We need the upright of a wafer elevator's column. It guides the lift and holds the foot of its ball screw, whose axis is 19 mm behind the upright's back. x is from the middle, z up from the base.

- Front: two parallel rails at x ±77.5, 12 mm wide, z 2 to 422, M3 every 25 mm from z 12. Their 27 mm blocks pass 3 mm off the rail seats.
- Middle: a 48 mm wide nut bracket sweeps z 101 to 403. Below it runs a belt, 40 mm over both strands and up to z 35.
- Back: bearing housing, z 54 to 75, with 6 mm pins at x ±15 and M6 screws at ±24, z 64.5; it passes on 530 N. Ribs at x ±64, M5 threads at z 28, 148, 268, 388.
- Base: 6 mm pins at x ±51, M5 at ±38 and ±64.
- Top plate at z 423: M5 at x ±45.
- Front cover, 205 mm inside: M3 at z 394.
- Sides: the lift's two sensor flags pass at x ±95 to ±96.5, z 63 to 357.

Up to 2.5 kg; 150 a year.

The two rails must be parallel, so both seats, their threads and the housing's dowel holes are milled in one set-up. The left rail lies against a 2 mm shoulder. The right one has 0.5 mm of room beside its shoulder, to be set parallel to the left. The blocks still pass 1 mm clear of the raised middle, and the rib screws' heads are sunk because the blocks run over them.

The plate is 15 mm anodised 6061-T6 and weighs about 2.2 kg; steel would exceed 6 kg. Under the rails 13 mm remains, enough for blind M3 threads.

A 54 mm slot gives the nut bracket 3 mm at each side. An arch of the same width, 50 mm high, lets the belt through with 7 mm to spare at each side. The 44 mm bridge between slot and arch carries the bearing housing. Two ears widen the plate to 205 mm, only where the cover is screwed on.

The model, in build123d:

```python
"""Rail plate. Carries both rails; the nut bracket runs in its slot, the belt passes under its arch, and its ears hold the front cover.

The plate is built with its foot on z = 0 and its front on y = 0. The places below count z from the underside of the 12 mm base plate
and y from the face of the front cover; rail_plate_at is where the plate stands among them."""

import math
from typing import NamedTuple
from build123d import *

UP, DOWN, LEFT, RIGHT, FRONT, BACK = (0, 0, 1), (0, 0, -1), (-1, 0, 0), (1, 0, 0), (0, -1, 0), (0, 1, 0)
SIDES = (-1, 1)
ON = (Align.CENTER, Align.CENTER, Align.MIN)
PITCH = {3: 0.5, 4: 0.7, 5: 0.8, 6: 1, 8: 1.25}
CLEARANCE = {3: 3.4, 4: 4.5, 5: 5.5, 6: 6.6}
COUNTERBORE = {3: 6.5, 4: 8, 5: 10, 6: 11}
WASHER = {3: (7, 3.2, 0.5), 4: (9, 4.3, 0.8), 5: (10, 5.3, 1)}  # ISO 7089: outside, bore, thickness
toothed_t = 0.4
stroke = 260
thin_sheet, sheet = 1, 1.5
inside_r = 5.5  # inside corners of the milled plates
close_fit = 0.02
dowel_press, dowel_slot = 0.02, 1  # off the hole that grips an m6 pin; play along the slot of a joint's second pin
base_w, base_t = 205, 12
prong_out = 57
column_w, column_y, column_t, column_top = 184, 71, 15, 435
column_h, column_back = column_top - base_t, column_y + column_t
ear_z, ear_h = 406, 12
slot_w, slot_z0, slot_z1, belt_notch_z = 54, 106, 424, 62
column_rib_x, column_rib_t, column_rib_d = 64, 12, 54
column_side, rear_y = column_rib_x + column_rib_t / 2, column_back + column_rib_d
top_plate_t = 12
top_plate_float = 0.8  # each way on its screws, to set the ball screw parallel to the rails
column_mid = column_y + column_t / 2
column_screw_x, column_screw_ys, column_screw_zs = 38, (100, 128), range(40, 401, 120)
top_screw_x, top_screw_y = 45, 120
column_dowel_x = 51
rail_x, block_holes = 77.5, 20
rail_w = 12
rail_l = 420
rail_z = 14
rail_end = 10
rail_pitch = 25
rail_grip = 3.5
shoulder, rail_room = 2, 0.5  # the left rail lies against its shoulder, the right one has room to be set parallel
shoulder_xs = (rail_w / 2 - rail_x, rail_x - rail_w / 2 - rail_room)
rail_y = column_y + shoulder
block_zs = (315, 395)
axis_y = 105
housing_z = 66
housing_h = 21
shim_t = 0.5  # in front of the housing; picked from 0.3 to 0.8 at assembly, to bring the screw's foot under the nut
housing_front = column_back + shim_t
housing_d = 2 * (axis_y - housing_front)
housing_screw_x, housing_grip, housing_dowel_x = 24, 24, 15
cap_t = 4
cap_circle = 29
cap_gap = 0.7  # under the flange, so that the spigot clamps two outer rings that are each 0.25 under size
nut_z = 376
flange_t = 10
flange_circle = 32
nut_bracket_screw_x, nut_bracket_screw_zs = 15, (386, 402)
brake_h = 14
brake_circle = 42
brake_z = column_top + top_plate_t
dust_cap_h = 25
dust_cap_circle = 58
motor_y = 18
stand_w = 78
stand_d = 46
stand_top = 116
motor_plate_t = 5
leg_t = 8
foot_t = 6
leg_x, motor_plate_z = (stand_w - leg_t) / 2, stand_top - motor_plate_t
foot_screw_x, stand_screw_y = 44, 16.5
stand_front = motor_y - stand_d / 2
stand_cover_zs = (34, 100)
liner_screw_x = 76
liner_screw_ys = (14, 32)
neck_h = 11
motor_z = stand_top + neck_h
motor_circle = 22
shaft_block_screw_y = 14
shaft_block_screw_z = 70
well_z = 83
retainer_screw_x = 13
frame_w, frame_t, frame_y, frame_top = 190, 15, 45, 765
frame_back, frame_mid = frame_y + frame_t, frame_y + frame_t / 2
frame_rib_screw_zs = range(355, 736, 95)
shield_x = 67.5
shield_zs = (432, 565, 698)
flag_z = 338
flag_h = 28
flag_screw_zs = (368, 392)
sub_plate_screw_xs = (69, 87)
sub_plate_screw_y = 30
level_r = 114
level_angles = (270, 30, 150)
level_l = 35
level_head = 6.4
pull_sunk = 5  # a pull screw inside each levelling screw draws the platform onto it
seat_floor = 2
platform_t = 8
platform_z = 790
platform_top = platform_z + platform_t
apron_screw_x, apron_screw_ys = 98, (0, 92)
guide_h = 10
h_bar_w = 5
groove_play = 0.05
groove_adjust, guide_adjust = 0.5, 0.75  # each way
guide_front_screw, guide_rear_screw, guide_front_grip = (79, -12), (80, 12), 5
groove_w = h_bar_w + groove_play
centre_screw_x, centre_screw_y, centre_grip = 18, 6, 3.5  # y: from the groove's flank
centre_recess = 1.5
button_x = 35
holder_h = 23
holder_screw_y = 13
sensor_t = 7
sensor_holes = 19
sensor_hole_y = 11.5
beam_x, beam_y = (frame_w + sheet) / 2, 94
limit_trip = 1.5  # the limits trip this far beyond the stroke
home_z, bottom_z = flag_z + flag_h, flag_z - stroke
travel_beams = [(-1, home_z, 0), (1, home_z, limit_trip), (1, bottom_z, -limit_trip)]  # side, height, setting: home, upper limit, lower limit
ledge_t = 5
ledge_screws = (12.5, 20.5)
bar_x = 147
bar_y = 127.5
bar_w = 20
bar_z1 = 762
standoff_zs = (319, 399)
top_block_h = 43
top_block_screw_y = 6
ear_screw_y = 79
skirt_screw_ys, skirt_screw_z = (36, ear_screw_y), 7
rear_cover_zs = (40, 230, 420)
bracket_w = 2 * (prong_out + sheet)
bracket_y = -22
opening_zs = ((33, 93), (115, 187))
bracket_screw_ys = (-14, -3)
amplifier_z = 222.5
amplifier_holes = (-2, 16)
post_y = -14
post_z = 120
post_l = 31.5
post_end = bracket_w / 2 + post_l
p_clip_t = 2
lug_x = -60
lug_y = 26
lug_t = 0.8
table_lug_x, table_lug_y = 8, 146
small_ferrite_d = 19
case_rounding = 0.4
front_ferrite_y = -122
tie_ear_y = 9
tie_ear_t = 2
board_t = 1.6
board_holes = 90
guard_t = 2
pillar_l = 15
board_z = 15  # the height of its feet
board_x, board_reach, board_turn = 4, 55, 39  # reach: from the sill that it lies on to its middle
board_top = board_z + board_t
guard_z = board_top + pillar_l
board_earth = (17, -14)
rail_plate_at = Pos(0, column_y, base_t)
centre_bars_at = [Pos(0, axis_y + s * groove_w / 2, platform_top) * Rot(Z=90 - 90 * s) for s in SIDES]
earth_at = Pos(lug_x, lug_y, base_t) * Rot(Z=-90)
table_earth_at = Pos(table_lug_x, table_lug_y, platform_z) * Rot(X=180)
bracket_tie_at = Pos(-bracket_w / 2, post_y + tie_ear_y, post_z) * Rot(Y=-90)
bracket_nut_at = bracket_tie_at * Pos(0, -tie_ear_y, -sheet) * Rot(X=180)
sill_z, case_r = opening_zs[0][0], case_rounding * small_ferrite_d
board_run, board_rise = bracket_y - (front_ferrite_y - small_ferrite_d / 2 + case_r), sill_z - (small_ferrite_d - case_r)
board_lean = math.degrees(math.atan2(board_rise, board_run) - math.asin(case_r / math.hypot(board_run, board_rise)))
board_at = Pos(board_x, bracket_y, sill_z) * Rot(X=board_lean) * Pos(0, -board_reach, -board_z) * Rot(Z=board_turn)
board_earth_at = board_at * Pos(*board_earth, board_z) * Rot(X=180)
board_nut_at = board_earth_at * Pos(Z=2 * lug_t + toothed_t)


def facing(point, way):
    """A place whose z axis points along way."""
    return Location(Plane(origin=point, z_dir=way))


def circle_of(y, z, diameter, angles):
    return [(diameter / 2 * math.cos(math.radians(a)), y + diameter / 2 * math.sin(math.radians(a)), z) for a in angles]


def row(way, points):
    return [facing(p, way) for p in points]


def pairs(way, points):
    """Each point and its mirror image across x = 0, the left ones first."""
    return [facing((s * x, y, z), (s * way[0], way[1], way[2])) for s in SIDES for x, y, z in points]


class Screws(NamedTuple):
    """A screwed joint. The places lie on the tapped face and point toward the heads; grip lies under a head, sunk is its counterbore.
    With adjust, the holes let the piece be set so far each way."""
    standard: str
    m: int
    length: int
    places: list
    grip: float
    sunk: float = 0
    adjust: float = 0

    @property
    def clearance(self):
        return self.m + 2 * self.adjust if self.adjust else CLEARANCE[self.m]

    @property
    def heads(self):
        return [place * Pos(Z=self.grip) for place in self.places]


class Dowels(NamedTuple):
    """Two ISO 2338 pins, pressed halfway into blind holes. The places lie on that face and point into the piece that takes them in a hole and a slot."""
    d: int
    length: int
    places: list

    @property
    def depth(self):
        return self.length / 2 + 1


CAP, BUTTON = "ISO4762", "ISO7380"
DIAGONALS = (45, 135, 225, 315)
rail_holes = range(rail_end, rail_l, rail_pitch)
block_pattern = [(u * block_holes / 2, v * block_holes / 2) for u in SIDES for v in SIDES]
board_pattern = [(u * board_holes / 2, v * board_holes / 2) for u in SIDES for v in SIDES]
travel_sensors_at = [Pos(s * beam_x, beam_y, z + setting - sensor_t / 2) for s, z, setting in travel_beams]
seats_at = [Pos(p) for p in circle_of(axis_y, platform_z, 2 * level_r, level_angles)]
post_at = Pos(bracket_w / 2, post_y, post_z) * Rot(Y=90)
screws = {
    "Column screw": Screws(CAP, 5, 16, pairs(DOWN, [(column_screw_x, column_mid, base_t), *[(column_rib_x, y, base_t) for y in (column_mid, *column_screw_ys)]]), 6, 6),
    "Column rib screw": Screws(CAP, 5, 20, pairs(FRONT, [(column_rib_x, column_back, z) for z in column_screw_zs]), 9, 6),
    "Top plate screw": Screws(CAP, 5, 25, pairs(UP, [(top_screw_x, column_mid, column_top), (column_rib_x, top_screw_y, column_top)]),
                              top_plate_t + WASHER[5][2], adjust=top_plate_float),
    "Rail screw": Screws(CAP, 3, 10, pairs(FRONT, [(rail_x, rail_y, rail_z + z) for z in rail_holes]), rail_grip),
    "Housing screw": Screws(CAP, 6, 35, pairs(BACK, [(housing_screw_x, column_back, housing_z + housing_h / 2)]), housing_grip, shim_t + housing_d - housing_grip),
    "Cap screw": Screws(CAP, 3, 10, row(UP, circle_of(axis_y, housing_z + housing_h, cap_circle, DIAGONALS)), cap_gap + cap_t),
    "Dust cap screw": Screws(CAP, 3, 30, row(UP, circle_of(axis_y, brake_z, dust_cap_circle, DIAGONALS)), dust_cap_h),
    "Ball nut screw": Screws(CAP, 4, 20, row(DOWN, circle_of(axis_y, nut_z, flange_circle, (30, 150, 210, 330))), flange_t),
    "Brake screw": Screws(CAP, 3, 20, row(UP, circle_of(axis_y, brake_z, brake_circle, (30, 150, 270))), brake_h),
    "Foot screw": Screws(CAP, 4, 16, pairs(UP, [(foot_screw_x, motor_y + s * stand_screw_y, base_t) for s in SIDES]), foot_t + WASHER[4][2]),
    "Shaft block screw": Screws(CAP, 4, 12, pairs(RIGHT, [(leg_x - leg_t / 2, motor_y + s * shaft_block_screw_y, shaft_block_screw_z) for s in SIDES]), 3.5, 4.5),
    "Retainer screw": Screws(BUTTON, 3, 8, pairs(UP, [(retainer_screw_x, motor_y, well_z)]), sheet),
    "Motor plate screw": Screws(CAP, 3, 10, pairs(UP, [(leg_x, motor_y + s * stand_screw_y, motor_plate_z) for s in SIDES]), motor_plate_t + WASHER[3][2]),
    "Motor screw": Screws(CAP, 3, 20, row(DOWN, circle_of(motor_y, motor_z, motor_circle, DIAGONALS)), neck_h + motor_plate_t),
    "Stand cover screw": Screws(BUTTON, 3, 6, pairs(FRONT, [(leg_x, stand_front, z) for z in stand_cover_zs]), thin_sheet),
    "Liner screw": Screws(BUTTON, 3, 8, pairs(UP, [(liner_screw_x, y, base_t) for y in liner_screw_ys]), thin_sheet),
    "Guide block screw": Screws(CAP, 3, 14, pairs(FRONT, [(rail_x + u, frame_back, z + v) for z in block_zs for u, v in block_pattern]), 11, 4),
    "Nut bracket screw": Screws(CAP, 4, 20, pairs(FRONT, [(nut_bracket_screw_x, frame_back, z) for z in nut_bracket_screw_zs]), 10.5, 4.5),
    "Frame rib screw": Screws(CAP, 4, 20, pairs(BACK, [(rail_x, frame_y, z) for z in frame_rib_screw_zs]), 10.5, 4.5),
    "Shield screw": Screws(BUTTON, 3, 8, pairs(BACK, [(shield_x, frame_back, z) for z in shield_zs]), thin_sheet),
    "Flag screw": Screws(CAP, 4, 8, pairs(RIGHT, [(frame_w / 2, frame_mid, z) for z in flag_screw_zs]), sheet),
    "Sub-plate screw": Screws(CAP, 5, 16, pairs(UP, [*[(x, frame_mid, frame_top) for x in sub_plate_screw_xs], (rail_x, sub_plate_screw_y, frame_top)]), 6, 6),
    "Pull screw": Screws(CAP, 4, 45, row(DOWN, [at.position for at in seats_at]), seat_floor + level_l + level_head - pull_sunk, pull_sunk),
    "Apron screw": Screws(BUTTON, 4, 8, pairs(DOWN, [(apron_screw_x, y, platform_z) for y in apron_screw_ys]), thin_sheet),
    "Guide front screw": Screws(CAP, 4, 12, pairs(UP, [(*guide_front_screw, platform_top)]), guide_front_grip + WASHER[4][2], adjust=guide_adjust),
    "Guide rear screw": Screws(BUTTON, 4, 18, pairs(UP, [(*guide_rear_screw, platform_top)]), guide_h + WASHER[4][2], adjust=guide_adjust),
    "Centre bar screw": Screws(BUTTON, 3, 12, [at * Pos(s * centre_screw_x, centre_screw_y, -centre_recess) for at in centre_bars_at for s in SIDES],
                               centre_recess + centre_grip + WASHER[3][2], adjust=groove_adjust),
    "Holder screw": Screws(CAP, 3, 20, row(DOWN, [(button_x + s * sensor_holes / 2, axis_y - holder_screw_y, platform_z) for s in SIDES]), 14, holder_h - 14),
    "Presence sensor screw": Screws(CAP, 3, 12, row(DOWN, [(button_x + s * sensor_holes / 2, axis_y + sensor_hole_y, platform_z - holder_h) for s in SIDES]), sensor_t),
    "Travel sensor screw": Screws(CAP, 3, 12, [at * Pos(s * sensor_holes / 2, sensor_hole_y) for at in travel_sensors_at for s in SIDES], sensor_t),
    "Sensor bracket screw": Screws(CAP, 3, 12, [facing((s * column_side, beam_y + sensor_hole_y, z - sensor_t / 2 - drop), (s, 0, 0))
                                                for s, z, _ in travel_beams for drop in ledge_screws], ledge_t),
    "Side bar screw": Screws(CAP, 6, 25, pairs(RIGHT, [(bar_x - bar_w / 2, bar_y, z) for z in standoff_zs]), 13, 7),
    "Top block screw": Screws(CAP, 4, 40, pairs(UP, [(bar_x, bar_y + s * top_block_screw_y, bar_z1) for s in SIDES]), 30, top_block_h - 30),
    "Front cover screw": Screws(BUTTON, 3, 8, pairs(RIGHT, [(base_w / 2, ear_screw_y, ear_z), *[(base_w / 2, y, skirt_screw_z) for y in skirt_screw_ys]]), sheet),
    "Rear cover screw": Screws(BUTTON, 3, 6, pairs(BACK, [(column_rib_x, rear_y, z) for z in rear_cover_zs]), thin_sheet),
    "Board bracket screw": Screws(CAP, 3, 8, pairs(RIGHT, [(prong_out, y, base_t / 2) for y in bracket_screw_ys]), sheet),
    "Amplifier screw": Screws(BUTTON, 3, 8, row(BACK, [(x, bracket_y, amplifier_z) for x in amplifier_holes]), sheet),
    "Cord post screw": Screws(BUTTON, 3, 8, row(LEFT, [post_at.position]), sheet),
    "Cord clip screw": Screws(BUTTON, 3, 8, row(RIGHT, [(post_end, post_y, post_z)]), p_clip_t),
    "Bracket tie screw": Screws(BUTTON, 3, 8, [bracket_nut_at * Rot(X=180)], sheet + tie_ear_t),
    "Earth screw": Screws(CAP, 3, 8, [earth_at], toothed_t + lug_t),  # its seat and thread are masked in anodising
    "Table earth screw": Screws(CAP, 3, 8, [table_earth_at], toothed_t + lug_t),  # masked likewise
    "Board earth screw": Screws(BUTTON, 3, 8, [board_nut_at * Rot(X=180)], board_t + 2 * lug_t + toothed_t),
    "Board screw": Screws(BUTTON, 3, 6, [board_at * Pos(x, y) * Rot(X=180) for x, y in board_pattern], 0),  # kept in its feet while the board is off the bracket
    "Guard screw": Screws(BUTTON, 3, 6, [board_at * Pos(x, y, guard_z) for x, y in board_pattern], guard_t),
}
dowels = {
    "Column dowel": Dowels(6, 16, pairs(DOWN, [(column_dowel_x, column_mid, base_t)])),
    "Housing dowel": Dowels(6, 16, pairs(FRONT, [(housing_dowel_x, housing_front, housing_z + housing_h / 2)])),
    "Sub-plate dowel": Dowels(4, 16, pairs(UP, [(sum(sub_plate_screw_xs) / 2, frame_mid, frame_top)])),
}


def span(u0, u1, v0, v1, radius=0, mode=Mode.ADD):
    """A rectangle between four edges, in the open sketch."""
    with Locations(((u0 + u1) / 2, (v0 + v1) / 2)):
        if radius:
            RectangleRounded(abs(u1 - u0), abs(v1 - v0), radius, mode=mode)
        else:
            Rectangle(abs(u1 - u0), abs(v1 - v0), mode=mode)


def centred(width, v0, v1, radius=0, mode=Mode.ADD):
    span(-width / 2, width / 2, v0, v1, radius, mode)


def block(x0, x1, y0, y1, z0, z1, mode=Mode.ADD):
    with Locations((x0, y0, z0)):
        Box(x1 - x0, y1 - y0, z1 - z0, align=Align.MIN, mode=mode)


def rod(diameter, z0, z1, mode=Mode.ADD):
    with Locations((0, 0, z0)):
        Cylinder(diameter / 2, z1 - z0, align=ON, mode=mode)


def bore(diameter, z0, z1):
    rod(diameter, z0, z1, Mode.SUBTRACT)


def thread_depth(m, engaged):
    return math.ceil(engaged + 1.5 * PITCH[m])


def tap(m, engaged):
    """A blind tapped hole down from the current place, drilled three pitches past its thread."""
    depth = thread_depth(m, engaged)
    bore(m, -depth, 0)
    bore(round(m - PITCH[m], 1), -depth - 3 * PITCH[m], -depth)


def tapped_holes(at, *joints, through=0):
    """The threads of those joints, in a piece that stands at at."""
    for joint in map(screws.get, joints):
        with Locations([at.inverse() * place for place in joint.places]):
            if through:
                bore(joint.m, -through, 0)
            else:
                tap(joint.m, joint.length - joint.grip)


def clear_holes(at, *joints):
    """The clearance holes and counterbores of those joints, in a piece that stands at at."""
    for joint in map(screws.get, joints):
        with Locations([at.inverse() * place for place in joint.places]):
            bore(joint.clearance, 0, joint.grip)
            if joint.sunk:
                bore(COUNTERBORE[joint.m], joint.grip, joint.grip + joint.sunk)


def slot(width, play, z0, z1, turn=0):
    """A hole at the current place, drawn out along x, or at turn to it, by play in all."""
    with BuildSketch(Plane.XY.offset(z0), mode=Mode.PRIVATE) as section:
        SlotCenterToCenter(play, width, rotation=turn)
    add(extrude(section.sketch, z1 - z0, mode=Mode.PRIVATE), mode=Mode.SUBTRACT)


def dowel_holes(at, *joints):
    """The blind reamed holes that grip those dowels, in a piece that stands at at."""
    for joint in map(dowels.get, joints):
        with Locations([at.inverse() * place for place in joint.places]):
            bore(joint.d - dowel_press, -joint.depth, 0)


def hole_and_slot(at, name, through):
    """A sliding fit for two dowels; the slot points at the hole, so that their pitch need not agree."""
    joint = dowels[name]
    first, second = (at.inverse() * place for place in joint.places)
    with Locations(first):
        bore(joint.d + close_fit, 0, through)
    with Locations(Plane(second.position, x_dir=second.position - first.position, z_dir=second.z_axis.direction)):
        slot(joint.d + close_fit, dowel_slot, 0, through)


def corners(builder, *places):
    """The sketch's corners at those (u, v), on both sides of u = 0."""
    return [c for c in builder.vertices() if any(abs(abs(c.X) - u) < 1e-4 and abs(c.Y - v) < 1e-4 for u, v in places)]


ear0, ear1 = ear_z - ear_h / 2 - base_t, ear_z + ear_h / 2 - base_t
with BuildPart() as part:
    with BuildSketch(Plane.XZ) as outline:
        centred(column_w, 0, column_h)
        centred(base_w, ear0, ear1)
        fillet(corners(outline, (column_w / 2, ear0), (column_w / 2, ear1)), inside_r)
        centred(slot_w, slot_z0 - base_t, slot_z1 - base_t, inside_r, Mode.SUBTRACT)
        centred(slot_w, -base_t, belt_notch_z - base_t, inside_r, Mode.SUBTRACT)
    extrude(amount=-column_t)
    # Seats for size 12 miniature rails
    block(-base_w / 2, shoulder_xs[0], 0, shoulder, 0, column_h, Mode.SUBTRACT)
    block(shoulder_xs[1], base_w / 2, 0, shoulder, 0, column_h, Mode.SUBTRACT)
    dowel_holes(rail_plate_at, "Column dowel")
    hole_and_slot(rail_plate_at, "Housing dowel", shim_t + column_t)
    clear_holes(rail_plate_at, "Column rib screw")
    tapped_holes(rail_plate_at, "Rail screw", "Column screw", "Top plate screw", "Front cover screw")
    tapped_holes(rail_plate_at, "Housing screw", through=column_t)

result = part.part
```
